To fix a centrifuge rotor on its shaft, and to push it off again, the user turns one captive piece with a 10 mm socket key from above. Its datum is the top of a 16 mm thrust washer with an 8.4 mm bore. The shaft's M8 x 1.25 end stands 11.4 mm above that face.

The piece sits in a 16.3 mm bore under a fixed cap, whose inner face is 10.9 mm up and whose 12.2 mm hole runs on to 22.9 mm. Tightened at 5 N·m it clamps with 3.1 kN. Unscrewed by about six turns it must meet the cap, then lift with up to 1.7 kN while still on the thread. The key needs at least 15 mm of grip above the cap. The rotor is autoclaved, and 400 are made a year.

One piece has to press down, push up and take a key, so it is a hollow post with a flange at its foot. I turn it from 303 stainless bar, which machines freely and stands the autoclave, tap it, mill the hexagon and passivate it.

The 16 mm flange bears on the washer below and is too wide for the cap's hole above. At 3.4 mm thick it leaves 10.9 - 3.4 = 7.5 mm of rise, exactly six turns. The shaft is then still 3.9 mm inside, enough for two jacking turns after the end chamfers.

The M8 thread is 14 mm long, more than the shaft's 11.4 mm, so the nut never bottoms. A 6.8 mm hole continues to the top. The post is 12 mm round where it runs in the cap, and a 10 mm hexagon for the 19.5 mm above it.

The part in CadQuery (millimetres):

```python
"""Rotor nut."""

import math

import cadquery as cq

EDGE = 0.5
DISH_Z = 56
SEAT_Z = 42
POST_AF, POST_D, POST_TOP, POST_HOLE_D = 10, 12, 86, 6.8  # for a 10 mm socket key
FLANGE_D, FLANGE_T = 16, 3.4
SHAFT_D = 8
SHAFT_THREAD_L = 14
CAP_H = 10.5
WASHER_T = 1.6
NUT_Z = SEAT_Z + WASHER_T
NUT_L, HEX_Z = POST_TOP - NUT_Z, DISH_Z + CAP_H - NUT_Z


def nut_section():
    """Half section of the rotor nut before its hexagon is milled."""
    flange, post, thread, hole = (d / 2 for d in (FLANGE_D, POST_D, SHAFT_D, POST_HOLE_D))
    post_edge = (POST_D - POST_AF) / 2 - 0.2
    return (
        cq.Workplane("XZ")
        .polyline([
            (thread + EDGE, 0), (flange - EDGE, 0), (flange, EDGE),
            (flange, FLANGE_T - EDGE), (flange - EDGE, FLANGE_T), (post, FLANGE_T),
            (post, NUT_L - post_edge), (post - post_edge, NUT_L), (hole, NUT_L),
            (hole, SHAFT_THREAD_L), (thread, SHAFT_THREAD_L), (thread, EDGE),
        ])
        .close()
    )


nut = nut_section().revolve(360, (0, 0, 0), (0, 1, 0))
hexagon = (
    cq.Workplane("XY")
    .workplane(offset=HEX_Z)
    .circle(FLANGE_D / 2)
    .polygon(6, POST_AF / math.cos(math.pi / 6))
    .extrude(NUT_L)
)

result = nut.cut(hexagon)
```
